Two magnet rings have to turn with a motor shaft, one for speed and one for rotor position. Design the piece that carries them. Measure from the shaft's 22 mm shoulder, rearward.

The shaft seat is 15.97 mm in diameter. An M12 x 1 thread starts 21.5 from the shoulder and takes a nut 19 across flats. The speed ring is 28 inside, 35 outside and 8 long, and lies from 4 to 12. The position ring is 28 inside, 40 outside and 4 long, and lies from 18 to 22. A fixed winding, 38 inside, reaches back to 16.8.

Before the nut is tightened, the rings must turn together to any angle on the shaft; afterwards they must stay there at 3000 rpm. Both rings are brittle ferrite. 2,000 a year.

Free setting at any angle rules out a key. The hub therefore has a plain 16 mm bore, slides on the seat, and is clamped between shoulder and nut. It is 22 long, 0.5 past the start of the thread, so the nut always bears on it.

Both rings sit on diameters of 27.94, which leaves a film for adhesive and puts no hoop stress into the ferrite. A collar between them, 32 mm across and from 12 to 18, locates each ring axially. It passes inside the 38 mm winding with 3 mm to spare all round.

Steel closes the magnetic path behind the speed ring; the wall there is 6 mm. Every surface is round, so the hub is turned from free-cutting bar. The first chucking does the bore and front seat, the second the rear seat. Blackening gives light rust protection without building up on the seats.

CAD program (CadQuery, mm):

```python
"""Tacho hub. z = 0 is the end on the shaft's shoulder, and rearward is -z.

HUB_AT (the shoulder) and TACHO_STACK_AT (the speed ring's rear end) are measured from the motor's flange face, rearward negative.
"""

import cadquery as cq

GLUE_GAP = 0.06
LEAD_IN = 0.5
HUB_SEAT_D = 16
HUB_AT = -462
HUB_L = 22
TACHO_STACK_AT = -474
MAGNET_SEAT = 28
HALL_RING_L = 4


def half_section(*points):
    """Corners (radius, z)."""
    return cq.Workplane("XZ").polyline(points).close()


HUB_COLLAR = (TACHO_STACK_AT - HUB_AT, HALL_RING_L - HUB_L)
HUB_R, HUB_COLLAR_R = (MAGNET_SEAT - GLUE_GAP) / 2, 16
HUB_OUTSIDE = [(HUB_R - LEAD_IN, 0), (HUB_R, -LEAD_IN), (HUB_R, HUB_COLLAR[0]), (HUB_COLLAR_R, HUB_COLLAR[0]),
               (HUB_COLLAR_R, HUB_COLLAR[1]), (HUB_R, HUB_COLLAR[1]), (HUB_R, LEAD_IN - HUB_L), (HUB_R - LEAD_IN, -HUB_L)]

hub = half_section(
    (HUB_SEAT_D / 2, -LEAD_IN), (HUB_SEAT_D / 2 + LEAD_IN, 0), *HUB_OUTSIDE, (HUB_SEAT_D / 2, -HUB_L)
).revolve(360, (0, 0, 0), (0, 1, 0))

result = hub
```
